Through the rotor hub of a 33 kg spray helicopter runs one shaft that both blade grips turn on, and that holds the two blades against each other. With overspeed each side pulls outward with 6.5 kN; lift adds bending. From the hub's centre, on each side, it carries a rubber damper from 18 to 34 mm, a 2 mm support washer, a ball bearing from 36 to 43, a thrust bearing from 80 to 89, a 1 mm shim and a second ball bearing from 90 to 97. All have 15 mm bores. A 19 mm washer against the last bearing must hold the stack and come off for service from the outer end. Plan for 150 a year, used outdoors.

With every bore at 15 mm, a plain ground cylinder serves all the seats, and the bearings slide on from either end. It is 194 mm long and ends flush with the outer bearings, so that the washers seat on the shaft and stop the stacks.

The pull never enters the hub: it runs from one end of the shaft to the other. That calls for strong steel, and 42CrMo4 is turned, hardened and ground.

Each end takes an M8 × 1 screw, threaded 19 mm deep. The bore through the middle is 7 mm, which is the tapping size for that thread, so one drill size makes the bore and prepares both threads while saving weight. The thinnest section lies at the threads: 6,500 N over π/4 × (15² − 8²) = 126 mm² gives 51 MPa. Bending comes on top of that and should be measured on a whirl stand.

CAD program (FreeCAD, mm):

```python
"""Spindle."""

import FreeCAD as App
import Part
from FreeCAD import Vector

EZ = Vector(0, 0, 1)
BOTH = (-1, 1)  # the shaft's two ends
B6902 = (15, 28, 7, 19.2)
SPINDLE_D = 15
SPINDLE_BORE = 7
THRUST, THRUST_X, THRUST_SHIM = (15, 28, 9, 2.8), 80, 1  # 51102 bears 16 kN at rest; blade and grip pull 4.9 kN at 1300 rpm, 6.5 kN with overspeed
GRIP_OUTER_BEARING_X = THRUST_X + THRUST[2] + THRUST_SHIM
SPINDLE_HALF = GRIP_OUTER_BEARING_X + B6902[2]


def hole(shape, point, way, d, depth):
    return shape.cut(Part.makeCylinder(d / 2, depth, point, way))


part = Part.makeCylinder(SPINDLE_D / 2, 2 * SPINDLE_HALF, Vector(0, 0, -SPINDLE_HALF))
part = part.makeChamfer(0.5, [e for e in part.Edges if isinstance(e.Curve, Part.Circle)])
part = hole(part, Vector(0, 0, -SPINDLE_HALF), EZ, SPINDLE_BORE, 2 * SPINDLE_HALF)
for side in BOTH:
    part = hole(part, Vector(0, 0, side * SPINDLE_HALF), EZ * -side, 8, 19)

result = part
Part.show(result)
```
